A small camera tilts between the two arms of a fork. This part fills the eye of one fork arm and is the pivot; it stays still while the camera turns. The same part must serve both sides. z 0 is the fork arm's outer face, with outward positive; mm.

The fork arm is 2 thick with a round end of 19. Its eye is 7.14 across, with a keyway 2.5 wide that reaches 4.7 from the axis. The camera's bearing, bore 7.2, lies between z −2.3 and −6.1.

On one side only, a servo in the camera has its face at z −8.5 and its output shaft from there to z −5. The shaft is 3.9 across, its spline drawn as a flat 1.45 from the axis; with the camera level, the flat lies a quarter turn anticlockwise from the keyway, seen from outside. Your part is pushed on to it from outside and must hold it with up to 0.04 N m. The other side has no shaft.

Nothing limits it outward, but it is in plain view. 100,000 a year.

One shape has to be a plain pivot on one side and a servo coupling on the other, so the coupling is hidden inside the pivot.

The journal is 7 mm across, which leaves 0.2 mm in the camera's bearing. Beyond z −4.9 it tapers to 6.2 mm, which helps it enter, and it ends at z −8.1, 0.4 mm short of the servo's face. In its end is a socket of 3.86 mm with a matching flat: 0.04 mm tight on the shaft, with a 40° lead-in. On the other side the socket stays empty.

A key beside the journal, 2.3 mm wide in the keyway, passes the servo's torque into the fork. Journal and key are loose in the eye, so the drum's rim is glued to the fork arm; without the glue, nothing would hold the drum in on the side that has no shaft.

Outside, a drum of 19 mm matches the fork's round end. It is a 6.3 mm high ABS shell with a 1.6 mm wall and a 1.8 mm face. The journal is cored from the visible face, with a 5 mm hole that narrows to 4.7 mm at z −3.4, and the key has a slot 1 mm wide and 1 mm deep along its outer edge. So the journal's wall is 1.2 mm thick where it meets the face, and 1.1 mm under the slot, against about 1.2 mm (two thirds of the face) to avoid a sink mark. A round core from the inner end would leave the face whole, but it has to pass the socket's flat, so it could be only 2.8 mm wide: the wall would be 2.45 mm thick, and 3.4 mm at the key. The hole shows as a round recess in the middle of the drum, and its 1.5 mm floor hides the socket. The slot leaves the key two cheeks of 0.65 mm in the keyway; the glued rim shares their load.

CAD program (FreeCAD, mm):

```python
"""Drum. A side drum with the journal that the camera turns on; z is its axis, from the fork outward."""

import math
import FreeCAD as App
import Part
from FreeCAD import Vector

WALL = 1.8
ARM_WALL = 1.6
DRAFT = 1
JOURNAL_D = 7
FORK_X, FORK_T, DRUM_D, DRUM_X = 19, 2, 19, 27.3
SERVO_END = 12.5
SPLINE_D = 3.9
SPLINE_END = 16


def oblong(width, height, x, z):
    """A closed rectangular wire centred on (x, 0) at height z."""
    points = [Vector(x + i * width / 2, j * height / 2, z) for i, j in ((1, -1), (1, 1), (-1, 1), (-1, -1))]
    return Part.makePolygon(points + points[:1])


def prism(width, height, x, start, end, draft=DRAFT):
    """An oblong drawn from start to end along z. It has its size at start and narrows by the draft."""
    loss = abs(end - start) * math.tan(math.radians(draft))
    return Part.makeLoft([oblong(width, height, x, start), oblong(width - 2 * loss, height - 2 * loss, x, end)], True, True)


def post(d, start, end, draft=DRAFT):
    """A round boss or core pin from start to end along z. It is d across at start and narrows by the draft."""
    length = abs(end - start)
    return Part.makeCone(d / 2, d / 2 - length * math.tan(math.radians(draft)), length, Vector(0, 0, start), Vector(0, 0, end - start))


def turned(profile):
    """A profile of (radius, z) revolved about z."""
    points = [Vector(x, 0, z) for x, z in profile]
    return Part.Face(Part.makePolygon(points + points[:1])).revolve(Vector(0, 0, 0), Vector(0, 0, 1), 360)


r, high, tip = DRUM_D / 2, DRUM_X - FORK_X - FORK_T, SERVO_END + 0.4 - FORK_X - FORK_T

drum = turned([(0, high), (r - 2.4, high), (r - 2.2, high - 0.3), (r - 1.6, high - 0.3), (r - 1.4, high), (r - 0.1, high),
               (r, 0), (r - ARM_WALL, 0), (r - ARM_WALL - 0.1, high - WALL), (0, high - WALL)])
rim = [e for e in drum.Edges if isinstance(e.Curve, Part.Circle) and abs(e.Curve.Radius - (r - 0.1)) < 1e-4]
drum = drum.makeFillet(0.7, rim)

journal = turned([(0, high - 1), (JOURNAL_D / 2 + 0.15, high - 1), (JOURNAL_D / 2, -FORK_T), (JOURNAL_D / 2, -FORK_T - 2.9), (JOURNAL_D / 2 - 0.4, tip), (0, tip)])
drum = drum.fuse(journal).removeSplitter()

key = prism(1.4, 2.4, JOURNAL_D / 2 + 0.4, high - 1, -FORK_T + 0.1, draft=0.5)  # key in the fork's eye
drum = drum.fuse(key).removeSplitter()
drum = drum.cut(prism(2, 1, JOURNAL_D / 2 + 1.05, -FORK_T, high - WALL, draft=0.5))  # slot along the key, against a sink mark

# socket for the servo's output
depth = SPLINE_END - SERVO_END - 0.3
socket = Part.makeCylinder(SPLINE_D / 2 - 0.02, depth, Vector(0, 0, tip))
flat = Part.makeBox(SPLINE_D, SPLINE_D, depth + 2, Vector(-SPLINE_D / 2, SPLINE_D / 2 - 0.5, tip - 1))
drum = drum.cut(socket.cut(flat))
drum = drum.cut(post(SPLINE_D + 0.6, tip, tip + 0.4, draft=40))
drum = drum.cut(post(JOURNAL_D - 2, high, -FORK_T - 1.4))  # core from the visible face; a floor parts it from the socket

result = drum.removeSplitter()
Part.show(result)
```
